A rover's leg swings on a powered joint, and needs a solid stop at each end of its travel. Twelve of these parts do that. Two more keep a 7.5 kg battery from sliding in its tray.

At the joint:
- It sits in a 12 mm H7 hole through a 16 mm flange, closed behind by another part. It must come out again from the front.
- The leg's flat edge passes between 5 and 35 mm in front of the flange, and strikes with up to 4.8 kN.
- A sensor arm lies 45 mm in front of the flange.

In the tray:
- It stands on a 1 mm floor, held from below by one M5 × 12 screw, and reaches at least 30 mm up the battery's end.

One design should serve both places. 28 a year.

The strike decides the material. A post 36 mm long stands 20 mm out of the flange, and the leg bears on its last 15 mm. The load's centre is then 12.5 mm from the flange, and 4.8 kN bends the post with 60 N m. At 12 mm diameter that is about 350 MPa: too much for 6061, but inside the yield of 7075-T6.

It is a plain turned pin, 12.04 mm across, which is a press fit in the hole. Because the hole is closed behind, the pin can't be driven out. An M5 thread, 12 mm deep in the front end, lets a screw and a sleeve draw it.

In the tray the pin stands the other way up, and the same thread takes the screw through the floor. Its 36 mm is enough to hold the battery's end. Both ends are chamfered 0.5 mm to start the press.

CAD program (CadQuery, mm):

```python
"""Stop post. Pressed into the walking drive's flange, where its thread draws it out; in the battery's tray it stands on a screw.

z = 0 is the end at the bottom of the flange's hole, so the flange's front is at z = 16.
"""

import cadquery as cq

PITCH = {3: 0.5, 4: 0.7, 5: 0.8, 6: 1.0}
PRESS = 0.04  # a pressed spigot is so much over its bore
LEAD = 0.5  # lead-in chamfer
STOP_POST_D = 12
STOP_POST_L = 36
STOP_POST_THREAD = 12


def tap(body, face, m, depth):
    """Blind threads; the core hole runs three pitches further."""
    return body.faces(face).workplane().cboreHole(m - PITCH[m], m, depth, depth + 3 * PITCH[m])


post = (
    cq.Workplane("XY")
    .circle((STOP_POST_D + PRESS) / 2)
    .extrude(STOP_POST_L)
    .edges("%CIRCLE")
    .chamfer(LEAD)
)
post = tap(post, ">Z", 5, STOP_POST_THREAD)

result = post
```
